This part roofs the battery bay of an indoor forklift and carries the hydraulic valve block above it. Oil that drips from the valves must not reach the battery.

The bay's top is a welded steel frame: front and rear walls 547 mm apart, side members 1,101 mm apart between their inner faces. The valve block weighs 8.5 kg; allow three times that over floor joints. It stands on four M6 screws, 204 mm across the truck by 114 along it. Their centre lies 110 mm left of the middle and 112 mm behind the front wall. The screws go in from above, and the battery below blocks any access to nuts. Battery leads leave the bay elsewhere.

The tilt cylinders can also press the front wall against this part with 40 kN, spread over its width. One per truck, 100 a year.

A closed plate welded to all four members keeps oil off the battery and braces the frame at the same time. I cut it by laser from S355, 1,101 x 547 mm, with nothing in it but the four valve holes.

Since nuts can't be reached, the plate itself holds the threads. At 6 mm it gives M6 one diameter of engagement, enough for a light block. The holes go right through, so the screws are set with threadlocker, which also stops oil from creeping down the threads.

The block's 250 N, taken at mid-span on a strip 220 mm wide, gives 34,200 / 1,320 mm³ = 26 MPa. The push from the front wall is 40,000 / 6,606 mm² = 6.1 MPa. A plate this thin would buckle at about 22 MPa over 547 mm, so it needs no ribs.

CAD program (CadQuery, mm):

```python
"""Shelf.

x runs from the truck's middle, to the right as seen from the nose; y runs back from the nose, with the front wall's inner face at 553; z runs up from the plate's underside.
"""

import cadquery as cq

HALF = 562.5
WALL_T = 25
BULKHEAD_Y = 528
REAR_Y = 1100
BAY_Y = BULKHEAD_Y + WALL_T
HEADER_T = 12
SHELF_T = 6
VALVE = (220, 130, 100)
VALVE_AT = (-110, 665)
SIDES = (1, -1)


def feet(size, centre=(0, 0)):
    """The four screw holes of a flanged unit."""
    w, h = size[0] - 16, size[1] - 16
    return [(centre[0] + i * w / 2, centre[1] + j * h / 2) for i in SIDES for j in SIDES]


plate = (
    cq.Workplane("XY")
    .moveTo(0, (BAY_Y + REAR_Y) / 2)
    .rect(2 * (HALF - HEADER_T), REAR_Y - BAY_Y)
    .pushPoints(feet(VALVE, VALVE_AT))
    .circle(6 / 2)
    .extrude(SHELF_T)
)

result = plate
```
